A metal deck passes just above the live terminals of two batteries. If it is pushed down it must not short them, so its underside needs an insulating layer there. 25 a year.

Positions are from the deck's centre, y to the rear, in mm:
- Terminals: x ±105.5 and ±149.5, from y 53 to 67, each 6.3 wide. Their covers end 4 below the deck.
- The battery cases reach from x 95 to 160 on each side and from y 53 to 204.
- Nuts 7.9 across stand 2 proud of the deck's underside at x ±131.5, y 114 and 142.
- Keep clear of deck posts, 16 across, at (±175, 188) and of a 50 mm washer at (0, 22).
- It hangs upside down, outdoors, in dry weather, and must stay put without anything reaching down toward the batteries.

Rubber insulates and gives a little if the deck touches, so the liner is cut from self-adhesive EPDM sheet. Adhesive holds it up without screws that could point at the terminals. It is 1 mm thick, which leaves 3 mm of the 4 mm gap free.

A single 324 x 150 mm rectangle covers both batteries' terminals, and is easier to place than two patches. Stuck on with its centre at y 125, it runs from y 50 to 200. That takes in the terminals and ends 3 mm short of the washer. At x ±162 it reaches past the outer terminals and stays 5 mm from the posts.

Four 10 mm holes clear the 7.9 mm nuts by about 1 mm all round, so the sheet lies flat. The corners are rounded to 3 mm, since square ones peel first.

The model, in CadQuery:

```python
"""Deck liner.
The origin is the liner's own centre, at y 125 from the deck's. z points up, and the face at z = 1 sticks to the deck."""

import cadquery as cq

CORNERS = {"front left": (1, -1), "rear left": (1, 1), "rear right": (-1, 1), "front right": (-1, -1)}
THIN = 1.52
HAND_R = 3  # corners that a hand meets
LINER_Y, LINER_W, LINER_L, LINER_T, LINER_HOLE = 125, 324, 150, 1, 10  # insulates the deck over the batteries
STRAP_SCREW = 14
STRAP_PLAY = 0.75
COMPUTER_AT = (0, 128)
COMPUTER_L = 120
END_CAP_L = 56
STRAP_SCREWS = 14
COMPUTER_LEG = COMPUTER_L / 2 + END_CAP_L + STRAP_PLAY + THIN / 2
COMPUTER_STRAP_HOLES = [(sx * (COMPUTER_LEG + STRAP_SCREW), sy * STRAP_SCREWS) for sx, sy in CORNERS.values()]

liner = (
    cq.Workplane("XY")
    .box(LINER_W, LINER_L, LINER_T, centered=(True, True, False))
    .edges("|Z")
    .fillet(HAND_R)
    .faces(">Z")
    .workplane(origin=(COMPUTER_AT[0], COMPUTER_AT[1] - LINER_Y, 0))
    .pushPoints(COMPUTER_STRAP_HOLES)
    .hole(LINER_HOLE)
)

result = liner
```
